This panel closes the front of a benchtop plasma cleaner and hangs its vacuum chamber. x is from the middle, y rearward from the outer face, z from the bench.

- Chamber: enters from the front, 164 mm wide, z 71 to 203. Its 229 mm square flange takes M5 at x ±101.6, z 44.4 and 247.6. With door 60 N, plus a 40 N push.
- Door switch: 12 mm, x 76.2, z 247.6.
- At z 341.5: 22 mm stop button, x 128.5; 8 mm lamp, x 0; 3.2 mm nameplate rivets, x -147.5 and -58.5.
- Catch block: M4, x 123.5, z 47.75 and 77.75.
- Base, underside z 17.5: M4, x ±55 and ±157, y 20.
- Both sides, x ±176, y 13: M4 for side panels (z 60, 205, 350), deck (293), lid (398); side panels' 4 mm studs, z 375.
- Lid, underside z 406.5: M4, x 0, z 398; M3, x ±102, y 7.

Indoors; 150 yearly.

Neighbours meet this panel on its face and on all four edges, so it is a folded pan. It is laser cut from 1.5 mm DC01, brushed, bent and powder coated. The flanges are 22 mm deep at the sides, 16 at the top and 34 at the sole. They give the side panels, deck, lid and base faces to screw to, and they stiffen the sheet round its large opening.

That opening is 172 x 140 mm. The chamber's rear end passes with 4 mm all round, and its front flange still overlaps the sheet by at least 28.5 mm. Clinch nuts take the chamber's M5 screws, since the sheet is too thin to thread.

Near the top of each side flange is a 5 mm hole for the side panel's 4 mm stud. The panel hangs there while its screws go in.

Three nut holes lie within 3 mm of the top bend. They are drilled after bending, which would pull them out of round.

The part in OpenSCAD (millimetres):

```openscad
// Front panel.

$fn = 96;

WIDTH = 356;
TOP = 408;
SHEET = 1.5;  // also the inside radius of its bends
BEND = 2 * SHEET;
CORNER_GAP = 0.5;
CLEAR_4 = 4.5;
RIVET_HOLE = 3.3;
CLINCH_3 = 4.2;
CLINCH_4 = 5.4;
CLINCH_5 = 6.4;
FOOT_H = 16;
FOOT_X = 157;
FOOT_Y = 20;
LID_SCREW_Z = 398;
LID_PLAY = 0.5;
TOP_SCREW_X = 102;  // flush screws, from the lid into the top flanges of both end panels
TOP_SCREW_Y = 7;
HALF = WIDTH / 2 - SHEET - LID_PLAY;  // over the panels' side flanges
PANEL_TOP = TOP - SHEET;
SIDE_FLANGE = 22;
SOLE_FLANGE = 34;
TOP_FLANGE = 16;
SIDE_SCREW_Y = 13;
SIDE_SCREW_Z = [60, 205, 350];
PEG_D = 4;  // without its screws a side panel hangs on two flush studs
PEG_Z = 375;
PEG_HOLE = 5;
SOLE_SCREW_X = 55;
DECK_SCREW_Z = 293;
CHAMBER_GAP = 4;  // let the chamber and the door switch through the front panel
SWITCH_HOLE = 13;
CONTROL_Z = 341.5;  // nameplate, lamp and stop button share this line
PLATE_X = -103;
PLATE_RIVETS = 89;
STOP_X = 128.5;
STOP_HOLE = 22.3;
LAMP_THREAD = 8;
AXIS_Z = 146;
FLANGE = 229;
FLANGE_SCREW = 101.6;
ROOM_W = 140;
ROOM_H = 90;
WALL = 5;
BACK_LAND = 7;
BACK_APRON = 25;
BACK_W = ROOM_W + 2 * (WALL + BACK_LAND);
BACK_TOP = ROOM_H / 2 + WALL + BACK_LAND;
BACK_LOW = -ROOM_H / 2 - WALL - BACK_APRON;
SWITCH_X = 76.2;
CATCH_W = 16;
CATCH_H = 62.5;
CATCH_X = FLANGE / 2 + 1 + CATCH_W / 2;
CATCH_Z = (CATCH_H - FLANGE) / 2;
CATCH_SCREWS = 30;

EPS = 0.01;

// rotations that point a hole's z axis
UP = [0, 0, 0];
BACK = [-90, 0, 0];
RIGHT = [0, 90, 0];

function span(size, middle = 0) = [middle - size / 2, middle + size / 2];

function arc(r, angles) = [for (a = angles) [-BEND + r * cos(a), BEND + r * sin(a)]];

module drill(d, starts, way, depth) {
    for (p = starts)
        translate(p) rotate(way) translate([0, 0, -EPS])
            cylinder(d = d, h = depth + 2 * EPS);
}

// A square bend and its leg, towards +y. corner: the middle of the sharp outer edge;
// turn: about y, from +x to the side of that edge; ears: how far the leg is longer at each end.
module fold(corner, turn, length, height, ears = 0) {
    translate(corner) rotate([0, turn, 0]) {
        linear_extrude(height = length, center = true)
            polygon(concat(
                [[-BEND - EPS, 0]],
                arc(BEND, [-90:5:0]),
                [[0, BEND + EPS], [-SHEET, BEND + EPS]],
                arc(SHEET, [0:-5:-90]),
                [[-BEND - EPS, SHEET]]
            ));
        linear_extrude(height = length + 2 * ears, center = true)
            translate([-SHEET, BEND]) square([SHEET, height - BEND]);
    }
}

// A pan with two side flanges, a sole, and a top flange that carries the lid; its face is y = 0.
module end_panel() {
    difference() {
        union() {
            translate([-(HALF - BEND), 0, FOOT_H + BEND])
                cube([2 * (HALF - BEND), SHEET, PANEL_TOP - FOOT_H - 2 * BEND]);
            fold([0, 0, FOOT_H], 90, 2 * (HALF - BEND), SOLE_FLANGE);
            fold([0, 0, PANEL_TOP], -90, 2 * (HALF - BEND), TOP_FLANGE);
            for (s = [-1, 1])
                fold([s * HALF, 0, (FOOT_H + PANEL_TOP) / 2], s > 0 ? 0 : 180,
                     PANEL_TOP - FOOT_H - 2 * BEND, SIDE_FLANGE, ears = SHEET - CORNER_GAP);
        }
        for (s = [-1, 1]) {
            drill(CLINCH_4, [for (z = concat(SIDE_SCREW_Z, [LID_SCREW_Z])) [s * HALF, SIDE_SCREW_Y, z]], -s * RIGHT, SHEET);
            drill(PEG_HOLE, [[s * HALF, SIDE_SCREW_Y, PEG_Z + (PEG_HOLE - PEG_D) / 2]], -s * RIGHT, SHEET);
            drill(CLEAR_4, [for (x = [FOOT_X, SOLE_SCREW_X]) [s * x, FOOT_Y, FOOT_H]], UP, SHEET);
            drill(CLINCH_3, [[s * TOP_SCREW_X, TOP_SCREW_Y, PANEL_TOP - SHEET]], UP, SHEET);
        }
    }
}

difference() {
    end_panel();
    translate([-BACK_W / 2 - CHAMBER_GAP, -EPS, AXIS_Z + BACK_LOW - CHAMBER_GAP])
        cube([BACK_W + 2 * CHAMBER_GAP, SHEET + 2 * EPS, BACK_TOP - BACK_LOW + 2 * CHAMBER_GAP]);
    drill(CLINCH_5, [for (i = [-1, 1], k = [-1, 1]) [i * FLANGE_SCREW, 0, AXIS_Z + k * FLANGE_SCREW]], BACK, SHEET);
    drill(CLINCH_4, [[0, 0, LID_SCREW_Z]], BACK, SHEET);
    drill(4, [[-HALF, SIDE_SCREW_Y, DECK_SCREW_Z]], RIGHT, 2 * HALF);  // the deck's studs
    drill(SWITCH_HOLE, [[SWITCH_X, 0, AXIS_Z + FLANGE_SCREW]], BACK, SHEET);
    drill(CLEAR_4, [for (z = span(CATCH_SCREWS, AXIS_Z + CATCH_Z)) [CATCH_X, 0, z]], BACK, SHEET);
    drill(RIVET_HOLE, [for (x = span(PLATE_RIVETS, PLATE_X)) [x, 0, CONTROL_Z]], BACK, SHEET);
    drill(LAMP_THREAD + 0.2, [[0, 0, CONTROL_Z]], BACK, SHEET);
    drill(STOP_HOLE, [[STOP_X, 0, CONTROL_Z]], BACK, SHEET);  // IEC 60947-5-1
}
```
